A mower drives between two sprung fingers to charge, and on each side this part meets one of them, carrying 3 A at 21 V through rain, sun and grass sap. From the outer face of the mower's 3.2 mm plastic wall, the finger needs a contact line 10 mm out and lands anywhere within ±25 mm of the middle with 10 N; a plastic holder on the wall has two holes of 4.4 mm, 70 mm apart, and saddles 6 mm out at ±20 mm, and behind the wall there are 12 mm for joining a cable's M4 ring terminal, 0.8 mm thick. The yearly need is 120,000.

A bar bent into a staple is contact, conductor and fastener in one.

- It is 4 mm brass rod, which bends cold, takes a thread and conducts well. At 3 A over 12.6 mm² it carries only 0.24 A/mm². Nickel plating keeps the surface from tarnishing.
- The legs stand 70 mm apart. Bends of 6 mm radius leave 58 mm straight, or ±29 mm for a finger that lands within ±25.
- The bar's middle lies 8 mm out, so its face is at 10 mm and its back rests on the saddles. Between them, 10 N bends it with 10 × 40 / 4 = 100 N·mm, or 16 MPa.
- Both legs reach 10 mm behind the wall's outer face and are threaded M4. A nut on each draws the bar onto its saddles, but it can't clamp the terminal as well: it pulls 15 mm outside a saddle, where brass that yields near 300 MPa bends at 300 × 6.28 / 15 = 126 N, and an M4 nut tightened to 1 N·m pulls about 1,250 N. So each leg needs two nuts: a thin one, 2.2 mm high, turned only until the bar meets its saddles, then a plain one, 3.2 mm high, that clamps the terminal against the first while a spanner holds that still. With the wall and the terminal they take 3.2 + 2.2 + 0.8 + 3.2 = 9.4 of the 10 mm.

The model, in CadQuery:

```python
"""Charging contact."""

import cadquery as cq

CONTACT_SPAN = 70
CONTACT_D = 4
CONTACT_OUT, CONTACT_BEND, CONTACT_IN = 8, 6, 10

path = (
    cq.Workplane("XZ")
    .moveTo(-CONTACT_SPAN / 2, -CONTACT_IN)
    .lineTo(-CONTACT_SPAN / 2, CONTACT_OUT - CONTACT_BEND)
    .tangentArcPoint((CONTACT_BEND, CONTACT_BEND))
    .lineTo(CONTACT_SPAN / 2 - CONTACT_BEND, CONTACT_OUT)
    .tangentArcPoint((CONTACT_BEND, -CONTACT_BEND))
    .lineTo(CONTACT_SPAN / 2, -CONTACT_IN)
    .wire()
)

result = (
    cq.Workplane("XY", origin=(-CONTACT_SPAN / 2, 0, -CONTACT_IN))
    .circle(CONTACT_D / 2)
    .sweep(path)
)
```
